Two identical pieces, laid on each other, hold a motor's rear bearing (6 × 19 × 6) on its shoulder against 84 N that pushes it out toward them. The bearing stands 0.21 to 0.37 mm proud of two seats with M2.5 threads, 12.6 mm to either side of the axis; together the pieces must press with more than 84 N and less than 300 N, and only on the outer ring, beyond 8.4 mm radius. Screw heads 2.1 mm high lie on top, a sheet crosses 3.85 mm above the seats, and bosses leave 11.6 mm of radius free at 90°, 135°, 225° and 315°; 200,000 pieces are needed a year.

The bearing's width tolerance nearly doubles the deflection, so the clamp has to be a soft spring. Each leaf is a lozenge 0.8 mm thick with an oblong hole of 20 × 17.6 mm. Along the screws the hole clears the 19 mm bearing. Across them it leaves two arms that press on the ring only near their middles.

The pair gives an estimated 150 to 260 N. One leaf would give 75 to 130 N, too little at the low end. A single 1.6 mm leaf would be four times as stiff as the pair and press with 600 N or more.

At 65 N an arm, taken as a clamped beam 25 mm long and 2.6 mm wide, already sees about 730 MPa at its middle. That calls for hard 301 spring strip. The leaf is flat, so it is pierced and blanked, then tumbled to take off the burrs. Two leaves are 1.6 mm thick, which leaves 0.15 mm over the screw heads.

CAD program (FreeCAD, mm):

```python
"""Clamp plate. One leaf of a spring, drawn flat: the oblong hole lets it touch the outer ring only in the middle of its arms."""

import math
import FreeCAD as App
import Part
from FreeCAD import Vector

PLATE_T = 0.8
PLATE_D = 22.8
PLATE_SCREW_R = 12.6
PLATE_EAR_R = 2.6
PLATE_HOLE = 2.7
PLATE_WAY_L, PLATE_WAY_W = 20, 17.6


def both(x, y):
    return [(x, y), (-x, -y)]


PLATE_SCREWS = both(PLATE_SCREW_R, 0)


def outline(points):
    """A face through the ends and middles of four arcs, joined by straight lines."""
    arcs = [[Vector(x, y, 0) for x, y in arc] for arc in points]
    edges = []
    for k, arc in enumerate(arcs):
        edges.append(Part.LineSegment(arcs[k - 1][-1], arc[0]).toShape())
        edges.append(Part.Arc(*arc).toShape())
    return Part.Face(Part.Wire(edges))


def plate_arcs():
    """The clamp plate: a lozenge round the bearing and its two screws."""
    slope = math.asin((PLATE_D / 2 - PLATE_EAR_R) / PLATE_SCREW_R)
    x, y = PLATE_D / 2 * math.sin(slope), PLATE_D / 2 * math.cos(slope)
    ear_x = PLATE_SCREW_R + PLATE_EAR_R * math.sin(slope)
    ear_y = PLATE_EAR_R * math.cos(slope)
    tip = PLATE_SCREW_R + PLATE_EAR_R
    return [
        [(ear_x, -ear_y), (tip, 0), (ear_x, ear_y)],
        [(x, y), (0, PLATE_D / 2), (-x, y)],
        [(-ear_x, ear_y), (-tip, 0), (-ear_x, -ear_y)],
        [(-x, -y), (0, -PLATE_D / 2), (x, -y)],
    ]


def way():
    """The oblong hole."""
    x, y = (PLATE_WAY_L - PLATE_WAY_W) / 2, PLATE_WAY_W / 2
    return outline([
        [(x, -y), (PLATE_WAY_L / 2, 0), (x, y)],
        [(-x, y), (-PLATE_WAY_L / 2, 0), (-x, -y)],
    ])


plate = outline(plate_arcs()).extrude(Vector(0, 0, PLATE_T))
plate = plate.cut(way().extrude(Vector(0, 0, PLATE_T)))
for x, y in PLATE_SCREWS:
    plate = plate.cut(Part.makeCylinder(PLATE_HOLE / 2, PLATE_T + 2, Vector(x, y, -1)))

result = plate
Part.show(result)
```
